We need the top of a small model-car servo: it hangs the servo in the chassis and holds the gears' upper ends. Datum in mm: output axis and servo underside; x toward the motor, z up.
- Lower case: 40.2 x 19.7 rim at z=23, centred on x=10; its lips rise inside to z=25. Four 2 mm tapping screws on 35.5 x 15.5 reach z=31.9.
- Chassis plate: top z=27, opening 41 x 20.5, four 4.5 grommets on 49 x 9.6.
- Output shaft: 6 mm, bearing 10 x 2.5 from z=33.3, 122 N; horn from z=37.7.
- Gear pins: inserts 3 across, 1.6 long, seated at z=33.3 (x=10.8, over a 14.48 wheel from z=30.9) and z=33.5 (x=19.8), 120 N.
- Output wheel: 16.56 across, top z=30.3. Its 2 mm stop pin, radius 6.2, ends at z=32.8, points away from the motor at mid travel and stops 98° each way with 161 N.

30,000 a year.

Glass-filled nylon, moulded in one piece, can hold the bearing, pins, stops and mounting tabs in line. The mould parts at the tabs' underside, so the walls are drafted both ways from there.

The tabs are 2.5 mm thick, each with a middle rib and two edge gussets that carry the load into the body.

A full press fit would make the bearing depend on the moulding's roundness. Its seat is tight on six narrow lands instead, by 0.1 mm across, and free between them.

The stop takes 161 N on a small pin. Each stop rib is therefore tied to the side wall, has a 1.2 mm buttress behind it, and is grooved to a 1.1 mm radius so that the pin doesn't bear on a line.

Bosses hang from the roof to seat the inserts, with a rib joining them to the bearing's boss. Around them the roof is cored to between 1.4 and 1.9 mm. Pilot holes of 1.75 mm let the screws form their own thread.

The model, in FreeCAD:

```python
"""Top case."""

import math
import FreeCAD as App
import Part
from FreeCAD import Vector

CASE_L, CASE_W, CORNER_R = 40.5, 20, 0.8
CASE_X = 10  # the middle of the body, from the output axis
LEAD_END, MOTOR_END = CASE_X - CASE_L / 2, CASE_X + CASE_L / 2
DECK_Z = 23
DRAFT, SKIRT_DRAFT = 0.5, 2
SHOULDER_Z, PAD_Z, STEP_Z, BOSS_Z = 34.9, 36, 36.5, 37
PAD_W, PAD_EDGE_R, SHOULDER_R = 19, 0.8, 0.3
STEP_X, STEP_L, STEP_W, STEP_R = 3, 20.5, 14, 4.5
BOSS_D, SHAFT_HOLE_D, EDGE_R = 12.4, 6.4, 0.4
NOSE_X, NOSE_R, NOSE_EDGE_R = 24.5, 10, 1  # the top rounds down to the motor end
GROOVE_X, GROOVE_Z, GROOVE_W, GROOVE_PITCH = 26.6, 34.6, 1, 5.6
DIMPLE_D, DIMPLE_DEPTH = 2.6, 0.2  # in the middle of the top
TAB_Z, TAB_T, TAB_W, TAB_SPAN, TAB_R = 27, 2.5, 19, 54.5, 0.4
MOUNT_X, MOUNT_Y, MOUNT_D, MOUNT_SLOT = 49, 9.6, 4.5, 3.3
GUSSET_H, GUSSET_T, TAB_RIB_T = 2, 1, 1.2
WALL, ROOM_R, COLUMN_R = 1.2, 0.5, 2.1
SCREW_X, SCREW_Y = 35.5, 15.5  # pattern of the case screws
SCREW_CLEAR_D, PILOT_D, PILOT_DEPTH = 2.2, 1.75, 9.6
CEILING_Z, CORING_Z, CORING_W = 33.4, 34.6, 16
RIB_T = 1.2
MOTOR_PINION, WHEEL_1 = (0.3, 10, 0.4), (0.3, 50, -0.4)
PINION_3, OUTPUT_WHEEL = (0.4, 14, 0.3), (0.4, 40, -0.3)
CENTRE_X = PINION_3[0] * (PINION_3[1] + OUTPUT_WHEEL[1]) / 2
MOTOR_X = CENTRE_X + WHEEL_1[0] * (MOTOR_PINION[1] + WHEEL_1[1]) / 2
END_PLAY, BREAK, LEAD_IN = 0.1, 0.1, 0.3
GEAR_TOP_Z = 32.9
PINION_2_PROUD = 0.2  # over wheel 3, whose teeth so pass under the second insert's flange
INSERT_FLANGE_T = 0.3
INSERT_HOLE_D, INSERT_HOLE_L, INSERT_BOSS_D = 2.96, 1.8, 5.2
ROOF_BOSS_Z = GEAR_TOP_Z + END_PLAY + INSERT_FLANGE_T
ROOF_INSERTS = [(CENTRE_X, 0, ROOF_BOSS_Z), (MOTOR_X, 0, ROOF_BOSS_Z + PINION_2_PROUD)]
BEARING_D = 10
BEARING_W = 2.5
UPPER_BEARING_Z, OUTPUT_Z = 33.3, 25
RING_T = 0.5
RELIEF = 0.25
SEAT_LANDS, SEAT_PLAY, CRUSH = 6, 0.06, 0.1  # in plastics, only narrow lands or ribs are tight, by this much
OUTPUT_T = 3.5
OUTPUT_HUB_L = 1.8
TRAVEL, OVERTRAVEL = 90, 8  # the controller's limit each way from the middle, and from there to the stops
STOP_R, STOP_PIN_D, STOP_PIN_H = 6.2, 2, 2.5  # the stop pin is moulded on the wheel
STOP_RIB_T, STOP_RIB_Y, STOP_RIB_Z, BUTTRESS_X = 2, 4.5, 30.7, 5.6
CRADLE_R, CRADLE_DEPTH = 1.1, 0.25  # the groove in each stop that takes the pin
STOP_PIN_TOP_Z = OUTPUT_Z + OUTPUT_HUB_L + OUTPUT_T + STOP_PIN_H
CASE_SCREWS = [(CASE_X + i * SCREW_X / 2, j * SCREW_Y / 2) for i in (-1, 1) for j in (-1, 1)]
ORIGIN, UP = Vector(0, 0, 0), Vector(0, 0, 1)


def lean(height, angle=DRAFT):
    return height * math.tan(math.radians(angle))


def edges_at(shape, z):
    """The edges that lie level at z."""
    return [e for e in shape.Edges if abs(e.CenterOfMass.z - z) < 1e-4]


def rectangle(x, end_x, width, y=0.0, r=0.0, end_r=0.0):
    """Corners of a rectangle, rounded by r at x and by end_r at end_x."""
    low, high = y - width / 2, y + width / 2
    return [(x, high, r), (x, low, r), (end_x, low, end_r), (end_x, high, end_r)]


def outline(corners, z, inset=0.0):
    """Wire at z round the square (x, y, radius) corners, which go anticlockwise."""
    points = [Vector(x, y, z) for x, y, _ in corners]
    arcs = []
    for i, (_, _, r) in enumerate(corners):
        back = (points[i - 1] - points[i]).normalize()
        ahead = (points[(i + 1) % len(points)] - points[i]).normalize()
        turn = ahead.cross(back).z  # 1 at an outer corner, -1 at an inner one
        radius = r - turn * inset if r else 0.0
        corner = points[i] + (back + ahead) * (turn * inset)
        middle = corner + (back + ahead) * (radius * (1 - math.sqrt(0.5)))
        arcs.append((corner + back * radius, middle, corner + ahead * radius))
    if (arcs[0][2] - arcs[1][0]).Length < 1e-6:  # two quarter rounds that meet are one half round
        arcs[:2] = [(arcs[0][0], arcs[0][2], arcs[1][2])]
    edges = []
    for i, (start, middle, end) in enumerate(arcs):
        edges.append(Part.LineSegment(arcs[i - 1][2], start).toShape())
        if (end - start).Length > 1e-6:
            edges.append(Part.Arc(start, middle, end).toShape())
    return Part.Wire(edges)


def drafted(corners, z, end_z, angle=DRAFT, end_r=0):
    """Prism from z to end_z, whose sides lean in by the draft; end_r rounds the edges of its far end."""
    inset = lean(abs(end_z - z), angle)
    prism = Part.makeLoft([outline(corners, z), outline(corners, end_z, inset)], True, True)
    if end_r:
        prism = prism.makeFillet(end_r, edges_at(prism, end_z))
    return prism


def drafted_round(x, y, r, z, end_z, angle=DRAFT, seam=0):
    """Round prism from z to end_z, with its seam at that many degrees from the x axis."""
    end_r = r - lean(abs(end_z - z), angle)
    low_r, high_r = (r, end_r) if z < end_z else (end_r, r)
    cone = Part.makeCone(low_r, high_r, abs(end_z - z), Vector(x, y, min(z, end_z)))
    cone.rotate(Vector(x, y, 0), UP, seam)
    return cone


def case_outline():
    return rectangle(LEAD_END, MOTOR_END, CASE_W, r=CORNER_R, end_r=CORNER_R)


def room_outline():
    """The inside of the walls, round the four screw columns."""
    wall_x, wall_y = CASE_L / 2 - WALL, CASE_W / 2 - WALL
    column_x, column_y = SCREW_X / 2 - COLUMN_R, SCREW_Y / 2 - COLUMN_R
    corners = [
        (wall_x, -column_y, ROOM_R), (wall_x, column_y, ROOM_R), (column_x, column_y, COLUMN_R),
        (column_x, wall_y, ROOM_R), (-column_x, wall_y, ROOM_R), (-column_x, column_y, COLUMN_R),
        (-wall_x, column_y, ROOM_R), (-wall_x, -column_y, ROOM_R), (-column_x, -column_y, COLUMN_R),
        (-column_x, -wall_y, ROOM_R), (column_x, -wall_y, ROOM_R), (column_x, -column_y, COLUMN_R),
    ]
    return [(CASE_X + x, y, r) for x, y, r in corners]


def nose_outline():
    """Side view of the top's motor end: a large arc that runs into a small one."""
    x, z = NOSE_X, PAD_Z - NOSE_R
    edge_x = MOTOR_END - NOSE_EDGE_R
    edge_z = z + math.sqrt((NOSE_R - NOSE_EDGE_R) ** 2 - (edge_x - x) ** 2)
    meet = math.degrees(math.atan2(edge_z - z, edge_x - x))
    arcs = []
    for cx, cz, radius, first, last in ((x, z, NOSE_R, 90, meet), (edge_x, edge_z, NOSE_EDGE_R, meet, 0)):
        points = []
        for degrees in (first, (first + last) / 2, last):
            dx, dz = polar(radius, degrees)
            points.append(Vector(cx + dx, 0, cz + dz))
        arcs.append(Part.Arc(*points).toShape())
    return arcs, Vector(edge_x + NOSE_EDGE_R, 0, edge_z)


def polar(radius, degrees):
    return radius * math.cos(math.radians(degrees)), radius * math.sin(math.radians(degrees))


def side_outline(points):
    """A closed outline of (x, z) points; for a turned piece, its half section."""
    corners = [Vector(x, 0, z) for x, z in points]
    return Part.Face(Part.makePolygon(corners + corners[:1]))


def make_top_case():
    tab_top, tab_l = TAB_Z + TAB_T, (TAB_SPAN - CASE_L) / 2

    # Tabs, each with a rib in the middle and a gusset along both edges
    tab_outline = rectangle(CASE_X - TAB_SPAN / 2, CASE_X + TAB_SPAN / 2, TAB_W, r=TAB_R, end_r=TAB_R)
    tabs = drafted(tab_outline, TAB_Z, tab_top + GUSSET_H)
    for end, way in ((LEAD_END, -1), (MOTOR_END, 1)):
        ramp = [(end, tab_top + GUSSET_H), (end + way * (tab_l - TAB_R), tab_top), (end + way * tab_l, tab_top), (end + way * tab_l, tab_top + GUSSET_H)]
        tabs = tabs.cut(side_outline(ramp).translated(Vector(0, -TAB_W, 0)).extrude(Vector(0, 2 * TAB_W, 0)))
    bay = TAB_W / 2 - GUSSET_T - TAB_RIB_T / 2
    for j in (-1, 1):
        bay_outline = rectangle(CASE_X - TAB_SPAN / 2 - 1, CASE_X + TAB_SPAN / 2 + 1, bay, y=j * (bay + TAB_RIB_T) / 2)
        tabs = tabs.cut(drafted(bay_outline, tab_top + GUSSET_H, tab_top))
    for i in (-1, 1):
        for j in (-1, 1):
            x, y = CASE_X + i * MOUNT_X / 2, j * MOUNT_Y / 2
            low_x, high_x = sorted((x, x + i * MOUNT_D))
            tabs = tabs.cut(drafted_round(x, y, MOUNT_D / 2, tab_top, TAB_Z, seam=90 * (1 - i)))
            tabs = tabs.cut(drafted(rectangle(low_x, high_x, MOUNT_SLOT, y=y), tab_top, TAB_Z))

    # Body and skirt, drafted both ways from the tabs' underside
    body = drafted(case_outline(), TAB_Z, SHOULDER_Z, end_r=SHOULDER_R)
    skirt = drafted(case_outline(), TAB_Z, DECK_Z, SKIRT_DRAFT)
    case = body.fuse(skirt).fuse(tabs).removeSplitter()

    # Label pad, rounded down to the motor end
    pad = drafted(rectangle(-PAD_W / 2, MOTOR_END - CORNER_R, PAD_W, r=PAD_W / 2), SHOULDER_Z, PAD_Z)
    pad = pad.makeFillet(PAD_EDGE_R, [e for e in edges_at(pad, PAD_Z) if e.CenterOfMass.x < NOSE_X])
    case = case.fuse(pad).removeSplitter()
    arcs, nose_end = nose_outline()
    over = Part.makePolygon([nose_end, Vector(MOTOR_END, 0, BOSS_Z), Vector(NOSE_X, 0, BOSS_Z), Vector(NOSE_X, 0, PAD_Z)])
    nose = Part.Face(Part.Wire(arcs + over.Edges))
    case = case.cut(nose.translated(Vector(0, -CASE_W, 0)).extrude(Vector(0, 2 * CASE_W, 0)))
    for j in (-1, 0, 1):
        groove = rectangle(GROOVE_X, MOTOR_END + GROOVE_W, GROOVE_W, y=j * GROOVE_PITCH, r=GROOVE_W / 2)
        case = case.cut(drafted(groove, PAD_Z, GROOVE_Z))

    # Step and round boss at the shaft
    step_outline = rectangle(STEP_X - STEP_L / 2, STEP_X + STEP_L / 2, STEP_W, r=STEP_R, end_r=STEP_R)
    step = drafted(step_outline, PAD_Z, STEP_Z, SKIRT_DRAFT, end_r=EDGE_R)
    boss = drafted_round(0, 0, BOSS_D / 2, STEP_Z, BOSS_Z, SKIRT_DRAFT)
    boss = boss.makeFillet(EDGE_R, edges_at(boss, BOSS_Z))
    case = case.fuse(step).fuse(boss).removeSplitter()
    case = case.cut(drafted_round(CASE_X, 0, DIMPLE_D / 2, STEP_Z, STEP_Z - DIMPLE_DEPTH, 45))

    # Gear room, cored out under the pad
    case = case.cut(drafted(room_outline(), DECK_Z, CEILING_Z, end_r=EDGE_R))
    coring = rectangle(-CORING_W / 2, NOSE_X, CORING_W, r=CORING_W / 2, end_r=COLUMN_R)
    case = case.cut(drafted(coring, CEILING_Z, CORING_Z, end_r=EDGE_R))

    # Bosses for the bearing and the pin inserts, and the rib between them
    case = case.fuse(drafted_round(0, 0, BOSS_D / 2, CORING_Z, UPPER_BEARING_Z, seam=60))  # the seam is inside a stop
    for x, y, z in ROOF_INSERTS:
        case = case.fuse(drafted_round(x, y, INSERT_BOSS_D / 2, CORING_Z, z))
    case = case.fuse(drafted(rectangle(0, MOTOR_X, RIB_T), CORING_Z, ROOF_BOSS_Z + PINION_2_PROUD + BREAK))

    # Two stops, each tied to the wall, with a buttress behind it and a cradle for the pin
    pin_x, pin_y = polar(STOP_R, 180 - TRAVEL - OVERTRAVEL)
    stop_x, stop_l = pin_x + STOP_PIN_D / 2, CASE_W / 2 - WALL / 2 - STOP_RIB_Y
    rib_x = stop_x - CRADLE_DEPTH
    for j in (-1, 1):
        stop = drafted(rectangle(rib_x, rib_x + STOP_RIB_T, stop_l, y=j * (STOP_RIB_Y + stop_l / 2)), CORING_Z, STOP_RIB_Z)
        buttress = drafted(rectangle(stop_x, BUTTRESS_X, RIB_T, y=j * pin_y), CORING_Z, STOP_RIB_Z)
        case = case.fuse(stop.fuse(buttress))
    case = case.removeSplitter()
    cradle_x = stop_x - CRADLE_R + lean(STOP_PIN_TOP_Z - STOP_RIB_Z)
    for j in (-1, 1):
        case = case.cut(drafted_round(cradle_x, j * pin_y, CRADLE_R, STOP_RIB_Z, UPPER_BEARING_Z, seam=180))

    # The bearing's lead-in, the relief over its inner ring and the shaft's hole; then its seat, tight on six lands
    mouth_r, seat_z, ring_r = BEARING_D / 2 + LEAD_IN, UPPER_BEARING_Z + BEARING_W, BEARING_D / 2 - RING_T
    case = case.cut(side_outline([
        (0, STOP_RIB_Z), (mouth_r + lean(UPPER_BEARING_Z - STOP_RIB_Z, SKIRT_DRAFT), STOP_RIB_Z), (mouth_r, UPPER_BEARING_Z),
        (ring_r, UPPER_BEARING_Z + mouth_r - ring_r), (ring_r, seat_z), (ring_r - RELIEF, seat_z + RELIEF),
        (SHAFT_HOLE_D / 2, seat_z + RELIEF), (SHAFT_HOLE_D / 2, BOSS_Z), (0, BOSS_Z),
    ]).revolve(ORIGIN, UP, 360))
    land_r = (BEARING_D - CRUSH) / 2 / math.cos(math.pi / SEAT_LANDS)
    corners = [Vector(*polar(land_r, i * 360 / SEAT_LANDS), UPPER_BEARING_Z) for i in range(SEAT_LANDS)]
    lands = Part.Face(Part.makePolygon(corners + corners[:1])).extrude(Vector(0, 0, BEARING_W))
    seat = Part.makeCylinder((BEARING_D + SEAT_PLAY) / 2, BEARING_W, Vector(0, 0, UPPER_BEARING_Z))
    seat.rotate(ORIGIN, UP, 180 / SEAT_LANDS)
    case = case.cut(seat.common(lands))

    # Pockets for the inserts, and pilot holes for the case screws
    for at in ROOF_INSERTS:
        case = case.cut(Part.makeCylinder(INSERT_HOLE_D / 2, INSERT_HOLE_L, Vector(*at)))
        case = case.cut(Part.makeCone(INSERT_HOLE_D / 2 + RELIEF, INSERT_HOLE_D / 2, RELIEF, Vector(*at)))
    for x, y in CASE_SCREWS:
        case = case.cut(drafted_round(x, y, PILOT_D / 2, DECK_Z, DECK_Z + PILOT_DEPTH))
        case = case.cut(Part.makeCone(SCREW_CLEAR_D / 2, PILOT_D / 2 - BREAK, 2 * LEAD_IN, Vector(x, y, DECK_Z)))
    return case.removeSplitter()


result = make_top_case()
Part.show(result)
```
